Design the toothed plate that leaves a row of small sample wells in an agarose gel, 6,000 a year. It is clamped to the face of a bar that lies across the casting tray. Heights are measured down from the bar's top edge.

- The row makes 20 wells, each for 15 µl, in a gel 5 mm thick whose floor is at 31.5 mm.
- Tray walls are 150 mm apart at the gel's floor and widen by 1° a side.
- Two M4 screws pass through the plate at 7 mm, 40.5 mm either side of the middle. Their heads are 8.4 mm across.
- With the screws loose, the plate must hang by itself with its teeth 1 mm above the floor, and be able to rise 2 mm from there.
- A lid passes 1.5 mm above the bar.
- Drawing it from the set gel takes about 2 N. It is washed at 60 °C.

Twenty wells across 150 mm allow a 7.4 mm pitch: teeth 5.4 mm wide with 2 mm gaps. Standing 4 mm deep in the gel, a tooth 1 mm thick leaves 5.4 x 4 x 1 = 22 µl, enough for the 15 µl sample. The row is 146 mm wide, so 2 mm of gel remains outside the end wells.

I mould it flat in polycarbonate, which is tough at 1 mm and stands the wash. The gaps are 12 mm high with round roots, so the teeth have no sharp inner corners to crack from.

The screw slots are 6 mm high for a 4 mm shank, which gives the 2 mm of travel. The plate hangs from their upper ends with its top 1 mm below the bar's, and its 29.5 mm height then puts the teeth at 30.5 mm. Fully raised, it still clears the lid by 0.5 mm. The 149.4 mm shoulders guide it between the walls. A shallow scallop marks the top edge above each tooth.

CAD program (CadQuery, mm):

```python
"""White blade."""

import cadquery as cq

M4 = 4
M4_CLEAR = 4.5
BLADE_L, BLADE_H, BLADE_SHOULDER = 149.4, 29.5, 15
TEETH, TOOTH_PITCH, TOOTH_GAP, TOOTH_L = 20, 7.4, 2, 12
SCALLOP_R, SCALLOP_DEPTH = 3, 0.8
BLADE_T = {"White": 1, "Red": 1.5, "Blue": 2}
BLADE_TRAVEL = 2  # upward; a loose blade hangs on its screws with its teeth 1 above the floor
THUMB_Y, THUMB_DROP = 40.5, 7


def make_blade(colour):
    """Lies flat: x along the row, the plate's own top edge on y = 0, teeth toward -y. Hung, that edge is 1 below the bar's top."""
    t = BLADE_T[colour]
    shoulder = cq.Workplane("XY").moveTo(0, -BLADE_SHOULDER / 2).rect(BLADE_L, BLADE_SHOULDER).extrude(t)
    comb = (
        cq.Workplane("XY")
        .moveTo(0, -BLADE_H / 2)
        .rect(TEETH * TOOTH_PITCH - TOOTH_GAP, BLADE_H)
        .extrude(t)
    )
    gaps = (
        cq.Workplane("XY", origin=(0, -BLADE_H, 0))
        .rarray(TOOTH_PITCH, 1, TEETH - 1, 1)
        .slot2D(2 * TOOTH_L, TOOTH_GAP, 90)
        .extrude(t)
    )
    scallops = (
        cq.Workplane("XY", origin=(0, SCALLOP_R - SCALLOP_DEPTH, 0))
        .rarray(TOOTH_PITCH, 1, TEETH, 1)
        .circle(SCALLOP_R)
        .extrude(t)
    )
    thumbs = (
        cq.Workplane("XY")
        .pushPoints([(THUMB_Y, -THUMB_DROP), (-THUMB_Y, -THUMB_DROP)])
        .slot2D(M4 + BLADE_TRAVEL, M4_CLEAR, 90)
        .extrude(t)
    )
    return shoulder.union(comb).cut(gaps).cut(scallops).cut(thumbs)


result = make_blade("White")
```
